Upper shell of a handle grip, where the palm lies. The press has two handles and each takes one, so 80,000 a year.

Datum: front end of the grip at mid-width, on the plane through the centres of the handle's two legs. The legs are 6 mm polished rods, parallel, at y ±12, with a notch in each inner face, 5 mm long and 1 mm deep, at x 120. The grip is 141 mm long. The lower shell meets yours on the datum plane and has an unbroken tongue, 2.4 mm high and 1.2 mm thick, measuring 137.4 × 15.4 mm outside with 2.2 mm corners. The two must end up joined for good and watertight.

Stay within 11 mm of the plane, because the other handle closes above. The hand gives 150 N. The grip must not slide along the legs. Dishwasher heat and lye.

Since the legs lie on the joint plane, each shell needs only quarter-round grooves and pulls straight out of a two-plate mould. The material is PA6, which stands the heat and welds ultrasonically.

The outside is 10 mm high with a slight crown and flanks leaning 17°, rounded at 2.5 mm for the palm. A band along the seam, 23 mm wide, reaches over the legs' inner sides so the hand meets no open slot. The grooves have 0.1 mm of play. Key halves with 0.3 mm of play fill the notches and stop sliding.

Inside is a hollow under a 2.5 mm roof, which avoids a thick core that would sink. Six 1.3 mm ribs cross it and stiffen the roof under the palm.

Round the hollow runs a stepped rebate. Its first 0.8 mm clears the tongue by 0.1 mm and centres it. Then it narrows to 0.3 mm of interference a side, which melts into a shear weld. It is 2.9 mm deep, leaving 0.5 mm for flash.

CAD program (FreeCAD, mm):

```python
"""Grip top."""

import FreeCAD as App
import Part
from FreeCAD import Vector
from math import radians, tan

DRAFT = 1
ROD_D = 6
LEG_Y = 12
GRIP_L, GRIP_W, GRIP_LEAN, GRIP_R = 141, 22, 17, 2.5
GRIP_TOP, GRIP_CROWN, GRIP_BASE, GRIP_BULGE = 10, 0.6, 7.5, 11
END_SLANT = 5.5
END_DRAFT = 0.8
BAND_W, BAND_H, BAND_R, LEDGE = 23, 3.6, 0.3, 0.5  # a band round the seam, whose lips reach over the legs
KEY_X, KEY_L, KEY_DEPTH, KEY_R = 120, 5, 1, 0.5  # a notch inside each leg keys the grip, where the leg hardly bends
KEY_W = 2 * (LEG_Y + KEY_DEPTH) - ROD_D
GROOVE_PLAY, KEY_PLAY = 0.1, 0.3
GRIP_WALL, ROOM_W, ROOM_LEAN, ROOM_R, GRIP_RIB, GRIP_RIBS = 2.5, 13, 3, 1, 1.3, 6
TONGUE_W, TONGUE_H, LEAD_H, LEAD_PLAY, SHEAR, FLASH_TRAP = 1.2, 2.4, 0.8, 0.1, 0.3, 0.5


def polygon_face(corners):
    """A flat face from its corners."""
    return Part.Face(Part.makePolygon([*corners, corners[0]]))


def edges_above(shape, z):
    """The edges whose centre lies above z."""
    return [e for e in shape.Edges if e.CenterOfMass.z > z]


def rounded_rect(x, length, width, radius, height):
    """A rounded rectangle on the seam plane, centred at x, raised to a height."""
    block = Part.makeBox(length, width, height, Vector(x - length / 2, -width / 2, 0))
    return block.makeFillet(radius, [e for e in block.Edges if e.BoundBox.ZLength > height / 2])


def key_section(play=0):
    """It reaches across the gap between the legs, into the notch of each."""
    key = rounded_rect(KEY_X, KEY_L - play, KEY_W - play, KEY_R, 2 * ROD_D)
    return key.translated(Vector(0, 0, -ROD_D))


def grip_side(rise, inset=0):
    """Side view of a grip's shell, from the corners between its two ends."""
    corners = [(LEDGE, -GRIP_BASE), (LEDGE, BAND_H), *rise, (GRIP_L - LEDGE, BAND_H), (GRIP_L - LEDGE, -GRIP_BASE)]
    side = polygon_face([Vector(x, 0, z) for x, z in corners[::-1]])
    return side.makeOffset2D(-inset, join=2) if inset else side


def grip_bar(side, width, lean, foot, height, radius):
    """The side view, cut by a leaning and crowned end view, and rounded."""
    shoulder_y = width / 2 - (height - foot) * tan(radians(lean))
    shoulder_z = height - GRIP_CROWN
    left, right = Vector(0, -shoulder_y, shoulder_z), Vector(0, shoulder_y, shoulder_z)
    flanks = Part.makePolygon([left, Vector(0, -width / 2, foot), Vector(0, width / 2, foot), right])
    crown = Part.Arc(right, Vector(0, 0, height), left).toShape()
    end = Part.Face(Part.Wire([*flanks.Edges, crown])).extrude(Vector(GRIP_L, 0, 0))
    bar = side.translated(Vector(0, -width, 0)).extrude(Vector(0, 2 * width, 0)).common(end)
    return bar.makeFillet(radius, edges_above(bar, foot + 0.1))


def grip_mouth(height, wider=0):
    """The room at the seam, raised to a height."""
    return rounded_rect(
        GRIP_L / 2, GRIP_L - 2 * (LEDGE + GRIP_WALL - wider), ROOM_W + 2 * wider, ROOM_R + wider, height
    )


def grip_room(rise, height, rim_z):
    """The hollow of a shell from its rim, crossed by ribs."""
    foot = GRIP_RIB / 2
    head = foot + (height - rim_z) * tan(radians(DRAFT / 2))
    rib = polygon_face(
        [Vector(x, -GRIP_W / 2, z) for x, z in [(-foot, rim_z), (foot, rim_z), (head, height), (-head, height)]]
    ).extrude(Vector(0, GRIP_W, 0))
    pitch = GRIP_L / (GRIP_RIBS + 1)
    ribs = [rib.translated(Vector(pitch * (i + 1), 0, 0)) for i in range(GRIP_RIBS)]
    bar = grip_bar(grip_side(rise, GRIP_WALL), ROOM_W, ROOM_LEAN, rim_z, height - GRIP_WALL, ROOM_R)
    return bar.cut(Part.makeCompound(ribs))


def grip_grooves():
    """The room of the two legs, less the keys."""
    groove = Part.makeCylinder(
        (ROD_D + GROOVE_PLAY) / 2, GRIP_L, Vector(GRIP_L, LEG_Y + GROOVE_PLAY / 2, 0), Vector(-1, 0, 0)
    )
    grooves = Part.makeCompound([groove, groove.mirror(Vector(0, 0, 0), Vector(0, 1, 0))])
    return grooves.cut(key_section(KEY_PLAY))


def grip_band():
    """The drafted band, with conical corners and a rounded upper rim."""
    draw_in = BAND_H * tan(radians(DRAFT))
    half_w = BAND_W / 2
    corner_x, corner_y = GRIP_L / 2 - GRIP_R, half_w - GRIP_R
    along = polygon_face(
        [
            Vector(GRIP_R, -half_w, 0),
            Vector(GRIP_R, half_w, 0),
            Vector(GRIP_R, half_w - draw_in, BAND_H),
            Vector(GRIP_R, draw_in - half_w, BAND_H),
        ]
    ).extrude(Vector(2 * corner_x, 0, 0))
    across = polygon_face(
        [
            Vector(0, -corner_y, 0),
            Vector(GRIP_L, -corner_y, 0),
            Vector(GRIP_L - draw_in, -corner_y, BAND_H),
            Vector(draw_in, -corner_y, BAND_H),
        ]
    ).extrude(Vector(0, 2 * corner_y, 0))
    corners = []
    for sx, sy, angle in [(1, 1, 0), (-1, 1, 90), (-1, -1, 180), (1, -1, 270)]:
        corner = Part.makeCone(GRIP_R, GRIP_R - draw_in, BAND_H, Vector(0, 0, 0), Vector(0, 0, 1), 90)
        corner.Placement = App.Placement(
            Vector(GRIP_L / 2 + sx * corner_x, sy * corner_y, 0), App.Rotation(Vector(0, 0, 1), angle)
        )
        corners.append(corner)
    band = along.multiFuse([across, *corners]).removeSplitter()
    return band.makeFillet(BAND_R, edges_above(band, BAND_H - BAND_R))


def grip_blank(rise, height):
    """A solid half of a grip, outside up."""
    bar = grip_bar(grip_side(rise), GRIP_W, GRIP_LEAN, BAND_H, height, GRIP_R)
    return grip_band().fuse(bar).removeSplitter().cut(grip_grooves())


rise, depth = [(END_SLANT, GRIP_BULGE), (GRIP_L - END_DRAFT, GRIP_BULGE)], TONGUE_H + FLASH_TRAP
lead = grip_mouth(LEAD_H + LEAD_PLAY + SHEAR, TONGUE_W + LEAD_PLAY)
lead = lead.makeChamfer(LEAD_PLAY + SHEAR, edges_above(lead, LEAD_H))
rebate = lead.fuse(grip_mouth(depth, TONGUE_W - SHEAR)).removeSplitter()
top = grip_blank(rise, GRIP_TOP).cut(rebate).cut(grip_room(rise, GRIP_TOP, depth)).removeSplitter()

result = top
Part.show(result)
```
